- Two of these carry the thrust from a plastic feed nut to the roller plate above it, without play; the nut may slide along them by 0.3 mm.
- Datum: the roller plate's underside.
- Upward, the plate has a seat 4.8 deep, 4 H7 for the first 4.2 mm and 3.8 mm across for the last 0.6, then an M3 thread through the plate's full 14.3 mm.
- Downward, the nut grips the pin from 4.7 to 12.7 mm in a 3.97 mm hole. Below that a recess 6 mm wide is open down to 17.1; another plate lies at 18.2.
- Only a screwdriver reaches the pin, from below, before the slide is closed.
- Side load: 220 N a pin in a jam, centred 8.7 mm below the datum.
- 1,000 a year.

The pin is dowel and screw in one: it must fit closely in two parts, yet come out for a new nut. It is turned from free-cutting steel and its shank ground to 3.99 mm, a close fit in the seat and slightly tight in the nut.

Its shoulder lands on the seat's floor, where the M3 thread pulls it tight, so that it can't rock. For this the last 0.7 mm of the shank up to the shoulder is turned down to 3.7 mm. A plain 0.6 mm taper to 3.59 mm would catch on the edge of the 3.8 mm bore and stop the shoulder 0.29 mm short. Below the turned end a 0.3 mm taper leads the shank into the nut's tight hole; it clears the bore's edge by 0.2 mm lengthwise, which allows for the depths of both parts. A 2.3 mm relief, 0.9 long, lets the thread finish clear of the shoulder.

The head is 5.5 mm across and 2 high, which fits the recess, and has a 0.8 mm screwdriver slot. It stops 0.3 mm short of the nut, so it never clamps it.

Bending is the weak point. Counted from inside the seat's 0.3 mm edge chamfer, 220 N x 9 mm on a 3.99 mm shank gives 317 MPa. Cold-drawn bar yields at about 400, so a jam leaves little in hand.

CAD program (CadQuery, mm):

```python
"""Nut pin, thread upward. z = 0 is the head's lower face, 15 mm below the roller plate's underside."""

import cadquery as cq

M3 = 3
ROD_Z = 26.5
AXIS_Z = 23
ROLLER_HUB_W = 8
WASHER_T = 1.2
CARRIAGE_Z = ROD_Z + ROLLER_HUB_W / 2 + WASHER_T
NUT_FLOAT = 0.3
PIN_D = 4
PIN_PLAY = 0.01
PIN_HEAD = 5.5
PIN_HEAD_H = 2
PIN_SLOT = 0.8
PIN_GRIP = 8
PIN_IN, PIN_SEAT, PIN_LEAD, PIN_RELIEF_D, PIN_RELIEF_W = 11, 4.8, 0.6, 2.3, 0.9  # 4 H7 in the roller plate, then M3
PIN_L = PIN_HEAD_H + NUT_FLOAT + PIN_GRIP / 2 + CARRIAGE_Z - AXIS_Z + PIN_IN
PIN_SHOULDER = PIN_L - PIN_IN + PIN_SEAT
PIN_END_D, PIN_END_L, PIN_TAPER = 3.7, PIN_LEAD + 0.1, 0.3  # the end clears the seat's last 0.6 mm, which is 3.8 across


def half_section(*points):
    """A sketch of (radius, z) points, to revolve about z."""
    return cq.Workplane("XZ").polyline(points).close()


head, shank, neck, tip, relief = PIN_HEAD / 2, (PIN_D - PIN_PLAY) / 2, PIN_RELIEF_D / 2, M3 / 2, PIN_SHOULDER + PIN_RELIEF_W
pin = (
    half_section((0, 0), (head, 0), (head, PIN_HEAD_H), (shank, PIN_HEAD_H), (shank, PIN_SHOULDER - PIN_END_L - PIN_TAPER),
                 (PIN_END_D / 2, PIN_SHOULDER - PIN_END_L), (PIN_END_D / 2, PIN_SHOULDER),
                 (neck, PIN_SHOULDER), (neck, relief), (tip, relief), (tip, PIN_L - 0.35), (tip - 0.35, PIN_L), (0, PIN_L))
    .revolve(360, (0, 0), (0, 1))
    .cut(cq.Workplane("XY").box(2 * PIN_HEAD, PIN_SLOT, PIN_HEAD_H / 2, centered=(True, True, False)))
)

result = pin
```
